A welding robot arm turns on this part, which stands on a pedestal and leads all cables in from behind. Sizes in mm from the floor under the turning axis, x forward.
- Pedestal: four M16 on a 280 square; 10 dowels at x 140, y ±95.
- Reducer: output face 160 across at height 100, nine M10 entered from below on a 128 circle, in threes 30° apart. Its turning case is 190 across from height 110 and 222 from 141.
- The turret turns above height 165.
- A cable tube, 62 across, is pressed into the centre. Its collar, 69 across, lies at heights 95 to 98.
- Grease leaves the reducer below, by three 7 holes on an 88 circle, and must drain to the outside.
- Bottom plate: 294 across, upper face at height 9, four M4 on a 281 circle.
- Under the deck, at height 62: two cable clamps with M4 at x −106, y ±34; an earth stud M5 at x −80, y 68.
- Gauge pin for the zero position: 6 across, at x −117, y 92, mouth at height 162.
- Connector box: slides on from behind, 242 × 150 inside, lower edge at height 6, ending at x −198.5; M5 each side at x −207, heights 31 and 131.
- Stop pin: 20 across, 35 deep, at x −180, mouth at height 162.
- Load: 150 kg, 1,800 N m tilting and 950 N m twisting at peak.
- 400 a year.

The part has to be a stiff stand with a cable room under the reducer. Weight does no harm at the floor, so I choose grey iron, sand-cast: one core forms the round room and its tunnel to the connector box.

The foot is 330 square and 28 thick. Tilting over a side loads two anchors with 1,800 / 0.28 / 2 = 3.2 kN each, and over a corner one anchor with up to 1,800 / 0.396 = 4.5 kN, which is modest for M16. Shallow channels under the foot leave it standing on its four corners.

The drum's wall is about 10 thick. Its deck is 16 thick under the reducer, so an M10 × 30 still has 14 of thread. The well inside the drum clears the 222 case, and the rim ends at 162, 3 below the turret. At the back a machined spigot goes inside the connector box. It is 241 wide and 149 high, which leaves 1 of play both ways; at 242 wide, the same as the box inside, it would jam. The stop pin has its own boss, deep enough for 35 of press fit.

Faces that seat something carry stock for the mill.

The part in build123d (millimetres):

```python
"""Base."""

from collections import namedtuple
from functools import cache
from math import asin, atan2, cos, pi, radians, sin, tan
from build123d import *

X, Y, Z = Vector(1, 0, 0), Vector(0, 1, 0), Vector(0, 0, 1)
RIGHT, LEFT = -Y, Y
Side = namedtuple("Side", "height edge_width edge_height draft slope", defaults=(0, 0, 1.5, 0))
Cut = namedtuple("Cut", "kind up at d depth rise", defaults=(0, 0))
Stop = namedtuple("Stop", "pin depth sleeve height")


def facing(at, up):
    """The plane at a point that looks along `up`."""
    return Plane(at, x_dir=Y if abs(Vector(up).X) > 0.999 else X - Vector(up) * Vector(up).X, z_dir=up)


def spots(at, up, places):
    return [facing(at, up).from_local_coords(place) for place in places]


def polar(r, angle):
    return r * cos(radians(angle)), r * sin(radians(angle))


def circle_of(at, up, pcd, count, start=0):
    return spots(at, up, [polar(pcd / 2, start + 360 * k / count) for k in range(count)])


def threes_of(at, up, pcd):
    """Three groups of three, between the cranks of a cycloidal reducer."""
    return spots(at, up, [polar(pcd / 2, 120 * group + 30 * k) for group in range(3) for k in (-1, 0, 1)])


def grid_of(at, up, length, width):
    return spots(at, up, [(i * length / 2, j * width / 2) for i, j in ((-1, -1), (1, -1), (1, 1), (-1, 1))])


def on_side(y, places):
    return [Vector(x, y, z) for x, z in places]


def corners(polygon, r=0, inset=0):
    """The chain of circles that rounds an anticlockwise polygon; a corner may name its own radius."""
    points, chain = [Vector(p[:2]) for p in polygon], []
    for corner, before, point, after in zip(polygon, points[-1:] + points, points, points[1:] + points[:1]):
        a, b = Z.cross(point - before).normalized(), Z.cross(after - point).normalized()
        signed = (corner[2] if len(corner) > 2 else r) * (1 if a.cross(b).Z > 0 else -1)
        centre = point + (a + b) * ((signed + inset) / (1 + a.dot(b)))
        chain.append((centre.X, centre.Y, signed))
    return chain


def face_groove(at, up, bore):
    """The groove of an O-ring round a bore."""
    return Cut("groove", up, [at], bore + FACE_RING_LAND, CORD_GROOVE[1])


def stop_hole(at, up, stop, kind="ream"):
    return Cut(kind, up, [at], stop.pin - STOP_PRESS, stop.depth)


STOCK = 3
LEAD_IN = 0.5
WINDOW_R = 4.5
LAND_R = 10.5
PITCH = {3: 0.5, 4: 0.7, 5: 0.8, 6: 1, 8: 1.25, 10: 1.5, 12: 1.5, 16: 2, 20: 1.5, 25: 1.5, 32: 1.5}  # 12, 20, 25 and 32 are fine threads
CORD_GROOVE = (2.7, 1.6)
FACE_RING_LAND = 3
STOP_PRESS = 0.03
MAIN_STOP = Stop(20, 35, 40, 15)
ZERO_PIN = 6
J1_SEAT_Z = 100
J1_CARRIER = 160
J1_CARRIER_PCD = 128
J1_TUBE_D = 62
J1_TUBE_COLLAR = 69
J1_GALLERY, J1_COLLAR_Z, J1_DRAIN_R, J1_DRAIN_Z, J1_DRAIN_WAY = (97, 2), J1_SEAT_Z - 5, 43, 92, Vector(polar(1, 60))
FOOT, FOOT_HEIGHT, FOOT_CORNER, FOOT_WAIST, FOOT_NOTCH, FOOT_RELIEF = 330, 28, 10, 95, 7, (110, 8)
ANCHOR_SQUARE, ANCHOR_D, BASE_PARTING = 280, 18, 10
BASE_R, BASE_HEIGHT, BASE_WALL, DECK_Z = 143, 162, 10, 84
TUNNEL_WIDTH, TUNNEL_TOP, COLLAR_WIDTH, COLLAR_X, SPIGOT_X = 232, 158, 252, (-198, -172), -214
BOX_WIDTH = 246
BOX_Z = (4, 158)
BOX_SHEET = 2
BOX_MID = sum(BOX_Z) / 2
J1_BUFFER_AT, TRUNK_POSTS, EARTH_AT = Vector(-180, 0, BASE_HEIGHT), [Vector(-106, y, 62) for y in (34, -34)], Vector(-80, 68, 62)
J1_ZERO_AT, EYEBOLTS = Vector(-117, 92, BASE_HEIGHT), (216, 292)
TUNNEL_PAD_AT, TUNNEL_PAD_R = Vector(-140, -90, BASE_HEIGHT), 20  # it stays inside the tunnel's wall, so that the pattern draws
COLLAR_RIB = (-188, -180, 3)
BOTTOM_PLATE, BOTTOM_PLATE_Z, BOTTOM_PLATE_PCD = 294, 9, 281  # the cable loops of J1 lie on it
J1_DRAIN_AT, J1_DRAIN_STEP = J1_DRAIN_WAY * BASE_R + Z * J1_DRAIN_Z, 54
BOX_SCREWS = {side: on_side(side * (BOX_WIDTH / 2 - BOX_SHEET), [(SPIGOT_X + 7, BOX_MID + dz) for dz in (-50, 50)]) for side in (-1, 1)}
BASE_CUTS = {
    "foot": Cut("flat", -Z, [Vector()], (FOOT + 12, FOOT + 12), 0, STOCK),
    "carrier screw seats": Cut("round", -Z, [Z * DECK_Z], J1_CARRIER_PCD + 24, 0, STOCK),
    "plate seat": Cut("round", -Z, [Vector()], BOTTOM_PLATE + 2, BOTTOM_PLATE_Z),
    "plate threads": Cut("tap through", -Z, circle_of(Z * BOTTOM_PLATE_Z, Z, BOTTOM_PLATE_PCD, 4, 45), 4, 10),
    "post seats": Cut("round", -Z, [*TRUNK_POSTS, EARTH_AT], 28, 0, STOCK),
    "band threads": Cut("tap", -Z, TRUNK_POSTS, 4, 10),
    "earth thread": Cut("tap", -Z, [EARTH_AT], 5, 13),
    "rim": Cut("round", Z, [Z * BASE_HEIGHT], 2 * BASE_R + 4, 0, STOCK),
    "carrier seat": Cut("seat", Z, [Z * (J1_SEAT_Z + 6)], J1_CARRIER, 6),
    "grease gallery": Cut("round", Z, [Z * J1_SEAT_Z], *J1_GALLERY),
    "tube collar": Cut("round", Z, [Z * J1_SEAT_Z], J1_TUBE_COLLAR + 1, J1_SEAT_Z - J1_COLLAR_Z),
    "carrier groove": face_groove(Z * J1_SEAT_Z, Z, J1_GALLERY[0]),
    "tube seat": Cut("seat", Z, [Z * J1_COLLAR_Z], J1_TUBE_D, 13),
    "J1 drain well": Cut("drill", Z, [J1_DRAIN_WAY * J1_DRAIN_R + Z * J1_SEAT_Z], 8, J1_SEAT_Z - J1_DRAIN_Z + 2),
    "J1 drain thread": Cut("tap", J1_DRAIN_WAY, [J1_DRAIN_AT], 8, 11),
    "J1 drain": Cut("drill", J1_DRAIN_WAY, [J1_DRAIN_AT], 6.8, J1_DRAIN_STEP),
    "J1 drain end": Cut("drill", J1_DRAIN_WAY, [J1_DRAIN_AT - J1_DRAIN_WAY * J1_DRAIN_STEP], 6, BASE_R - J1_DRAIN_STEP - J1_DRAIN_R),
    "carrier screws": Cut("drill", Z, threes_of(Z * J1_SEAT_Z, Z, J1_CARRIER_PCD), 11, 18),
    "anchor seats": Cut("round", Z, grid_of(Z * (FOOT_HEIGHT - 2), Z, ANCHOR_SQUARE, ANCHOR_SQUARE), 38, 0, 2),
    "anchors": Cut("drill", -Z, grid_of(Vector(), Z, ANCHOR_SQUARE, ANCHOR_SQUARE), ANCHOR_D, FOOT_HEIGHT + 1),
    "dowels": Cut("ream", -Z, [Vector(ANCHOR_SQUARE / 2, y, 0) for y in (-95, 95)], 10, 14),
    "eyebolt threads": Cut("tap", Z, grid_of(Z * FOOT_HEIGHT, Z, *EYEBOLTS), 10, 19),  # for four DIN 580 M10 while it is lifted
    "buffer seat": Cut("round", Z, [J1_BUFFER_AT], MAIN_STOP.sleeve + 12, 0, STOCK),
    "stop pin": stop_hole(J1_BUFFER_AT, Z, MAIN_STOP),
    "zero seat": Cut("round", Z, [J1_ZERO_AT], 30, 0, STOCK),
    "J1 zero hole": Cut("ream", Z, [J1_ZERO_AT], ZERO_PIN, 9),
    "spigot end": Cut("flat", -X, [Vector(SPIGOT_X, 0, BOX_MID)], (COLLAR_WIDTH + 12, TUNNEL_TOP + 12), 0, STOCK + 3),
    "spigot sides": Cut("flat", -X, [Vector(SPIGOT_X, s * (BOX_WIDTH / 2 - BOX_SHEET + 10.5), BOX_MID) for s in (-1, 1)], (22, 190), COLLAR_X[0] - SPIGOT_X),  # 0.5 of play on each side in the box
    "spigot edges": Cut("flat", -X, [Vector(SPIGOT_X, 0, z) for z in (BOX_Z[0] + BOX_SHEET - 10.5, BOX_Z[1] - BOX_SHEET + 10.5)], (280, 22), COLLAR_X[0] - SPIGOT_X),
    "right box threads": Cut("tap through", RIGHT, BOX_SCREWS[-1], 5, 18),
    "rating plate threads": Cut("tap through", RIGHT, on_side(-TUNNEL_WIDTH / 2, [(-120, z) for z in (42, 86, 130)]), 4, 13),
    "drain holes": Cut("drill", X, [Vector(BASE_R + 1, y, 38) for y in (-22, 22)], 6, 16),
    "left box threads": Cut("tap through", LEFT, BOX_SCREWS[1], 5, 18),
}


def outline(circles, inset=0, rounding=0):
    """Arcs and their common tangents, anticlockwise round a chain of circles."""
    full = [c if len(c) == 5 else (*c, 1, 0) for c in circles]
    chain = [(Vector(x + shift * rounding, y), r - inset - shrink * rounding) for x, y, r, shrink, shift in full]
    if len(chain) == 1:
        return Wire.make_circle(chain[0][1], Plane(chain[0][0]))
    headings = [atan2((b - a).Y, (b - a).X) + asin((ra - rb) / (b - a).length) for (a, ra), (b, rb) in zip(chain, chain[1:] + chain[:1])]
    arcs = []
    for k, (centre, r) in enumerate(chain):
        sweep = (headings[k] - headings[k - 1]) % (2 * pi) - (2 * pi if r < 0 else 0)
        arcs.append([centre + Vector(sin(a), -cos(a)) * r for a in (headings[k - 1] + sweep * f for f in (0, 0.5, 1))])
    return Wire([edge for arc, after in zip(arcs, arcs[1:] + arcs[:1]) for edge in (Edge.make_three_point_arc(*arc), Edge.make_line(arc[2], after[0]))])


def oblong(x0, x1, y0, y1, r):
    return corners([(x0, y0), (x1, y0), (x1, y1), (x0, y1)], r)


def slab(circles, plane, above=None, below=None, inset=0):
    """A cast body: its outline lofted to both sides of a plane, with draft and rounded edges."""
    faces = []
    for way, side in ((1, above), (-1, below)):
        wires = [plane * outline(circles, inset)]
        if side:
            for angle in (0, 22.5, 45, 67.5, 90) if side.edge_width else (0,):
                height = side.height - side.edge_height * (1 - sin(radians(angle)))
                section = outline(circles, inset + height * tan(radians(side.draft)), side.edge_width * (1 - cos(radians(angle))))
                wires.append(plane * Pos(0, 0, way * height) * Rot(way * side.slope * height / side.height, 0, 0) * section)
            faces += Shell.make_loft(wires[:2], ruled=True).faces()
            if side.edge_width:
                faces += Shell.make_loft(wires[1:]).faces()
        faces.append(Face(wires[-1]))
    return Solid(Shell(faces)).fix()


def turned(profile, at=(0, 0, 0), up=Z):
    """A body of revolution from corners (radius, height, fillet)."""
    with BuildPart() as body:
        with BuildSketch(Plane.XZ) as section:
            Polygon(*[p[:2] for p in profile], align=None)
            for corner in (p for p in profile if len(p) > 2):
                fillet(section.vertices().sort_by_distance(corner[:2])[0], corner[2])
        revolve(axis=Axis.Z)
    return facing(at, up) * body.part.solid()


def rod(d, start, end, at=(0, 0, 0), up=Z):
    return Solid.make_cylinder(d / 2, end - start, facing(at, up).offset(start))


def boss(r, height, at, up, draft=2):
    """A drafted boss whose top, of radius r, lies at a point."""
    return Solid.make_cone(r + height * tan(radians(draft)), r, height, facing(at, up).offset(-height))


def tap_drill(d):
    return round(d - PITCH[d] + 0.01, 1)


def ream_drill(d):
    return round(d - 0.2, 1) if d < 13 else round(d) - 0.25


def drilled_depth(cut):
    return cut.depth + {"tap": 3 * PITCH.get(cut.d, 0), "tap through": 2 * PITCH.get(cut.d, 0), "ream": 2}.get(cut.kind, 0)


def cut_shape(cut):
    """What one machined feature takes away, below z = 0."""
    top = cut.rise + 0.5 * bool(cut.rise)
    if cut.kind in ("flat", "window", "keyway"):
        with BuildPart() as room:
            with BuildSketch(Plane.XY.offset(top)):
                if cut.kind == "keyway":
                    SlotOverall(*reversed(cut.d), rotation=90)
                else:
                    RectangleRounded(*cut.d, WINDOW_R if cut.kind == "window" else LAND_R)
            extrude(amount=-top - cut.depth)
        return room.part
    r, depth = cut.d / 2, drilled_depth(cut)
    if cut.kind == "groove":
        return turned([(r, 0), (r, -depth), (r + CORD_GROOVE[0], -depth), (r + CORD_GROOVE[0], 0)])
    if cut.kind == "seat":
        wall = [(r + LEAD_IN, 0), (r, -LEAD_IN), (r, -depth), (0, -depth)]
    elif cut.kind in ("tap", "ream"):
        core = tap_drill(cut.d) / 2 if cut.kind == "tap" else ream_drill(cut.d) / 2
        wall = [(r, top), (r, -cut.depth), (core, -cut.depth), (core, -depth), (0, -depth - core * tan(radians(20)))]
    else:
        wall = [(r, top), (r, -depth), (0, -depth - r * tan(radians({"drill": 20, "jig ream": 31}.get(cut.kind, 0))))]
    return turned([(0, top), *wall])


def machine(cuts):
    """Takes a table of machined features out of the part being built."""
    for cut in cuts.values():
        shape = cut_shape(cut)
        with Locations(*[facing(at, cut.up) for at in cut.at]):
            add(shape, mode=Mode.SUBTRACT)


@cache
def base_skin():
    parting, half = Plane.XY.offset(BASE_PARTING), FOOT / 2
    edge = [(FOOT_CORNER - half, -half), (-FOOT_WAIST - FOOT_NOTCH, -half), (-FOOT_WAIST, FOOT_NOTCH - half)]
    edge += [(-x, y) for x, y in reversed(edge)]
    foot = [tuple(Vector(p).rotate(Axis.Z, 90 * k))[:2] for k in range(4) for p in edge]
    tunnel = Side(TUNNEL_TOP - BASE_PARTING, 4, 4, 1)
    with BuildPart() as skin:
        add(slab(corners(foot, 5), parting, Side(FOOT_HEIGHT - BASE_PARTING), Side(BASE_PARTING + STOCK)))
        width, height = FOOT_RELIEF
        with BuildSketch(Plane.XZ, Plane.YZ):
            with Locations((0, -STOCK)):
                Trapezoid(width + 8, height + STOCK, 70, align=(Align.CENTER, Align.MIN))
        extrude(amount=FOOT, both=True, mode=Mode.SUBTRACT)
        add(turned([(0, 20), (BASE_R + 12, 20), (BASE_R + 1, FOOT_HEIGHT + 3, 5), (BASE_R - 1.5, BASE_HEIGHT + STOCK), (0, BASE_HEIGHT + STOCK)]))
        add(slab(oblong(COLLAR_X[0], -60, -TUNNEL_WIDTH / 2, TUNNEL_WIDTH / 2, 8), parting, tunnel._replace(height=tunnel.height - 2)))
        add(slab(oblong(SPIGOT_X - 6, COLLAR_X[1], -COLLAR_WIDTH / 2, COLLAR_WIDTH / 2, 8), parting, Side(tunnel.height, draft=1), Side(BASE_PARTING - BOX_Z[0])))
        add(slab(oblong(*COLLAR_RIB[:2], -COLLAR_WIDTH / 2 - COLLAR_RIB[2], COLLAR_WIDTH / 2 + COLLAR_RIB[2], 3.5), parting, Side(tunnel.height - 1, draft=1)))
        add([boss(23, 10, J1_BUFFER_AT + Z * STOCK, Z), boss(10, 10, J1_ZERO_AT + Z * (STOCK - 1), Z), boss(TUNNEL_PAD_R, 10, TUNNEL_PAD_AT, Z)])
        # Well of the J1 reducer
        well, seat = BASE_R - BASE_WALL, J1_CARRIER / 2
        add(turned([(0, J1_SEAT_Z + STOCK), (seat - 4, J1_SEAT_Z + STOCK), (seat - 3, J1_SEAT_Z + 6), (seat + 8, J1_SEAT_Z + 6), (seat + 12, J1_SEAT_Z - 4, 4), (well - 3, J1_SEAT_Z - 4, 6), (well - 1, BASE_HEIGHT + 4), (0, BASE_HEIGHT + 4)]), mode=Mode.SUBTRACT)
        add(rod(18, seat, well + 3, Z * J1_DRAIN_Z, J1_DRAIN_WAY))  # rib over the grease drain
    return skin.part


@cache
def base_rooms():
    """The cable room under the deck and its tunnel to the connector box"""
    r, half = BASE_R - BASE_WALL, TUNNEL_WIDTH / 2 - BASE_WALL
    with BuildPart() as room:
        add(slab(oblong(SPIGOT_X - 20, -60, -half, half, 10), Plane.XY.offset(18), Side(TUNNEL_TOP - 31, 6, 6, 1)))
        add(rod(2 * BASE_R - 4, DECK_Z - 8, BASE_HEIGHT), mode=Mode.SUBTRACT)
        add(turned([(0, -30), (r - 1, -30), (r, BASE_PARTING), (r - 2, DECK_Z, 6), (84, DECK_Z), (78, DECK_Z - STOCK), (0, DECK_Z - STOCK)]))
        add([boss(11, 30, at - Z * STOCK, -Z) for at in (*TRUNK_POSTS, EARTH_AT)], mode=Mode.SUBTRACT)
        add(boss(22, 32, J1_BUFFER_AT - Z * (MAIN_STOP.depth + 10), -Z), mode=Mode.SUBTRACT)
    return [room.part]


with BuildPart() as base:
    add(base_skin())
    add(base_rooms(), mode=Mode.SUBTRACT)
    machine(BASE_CUTS)

result = base.part
```
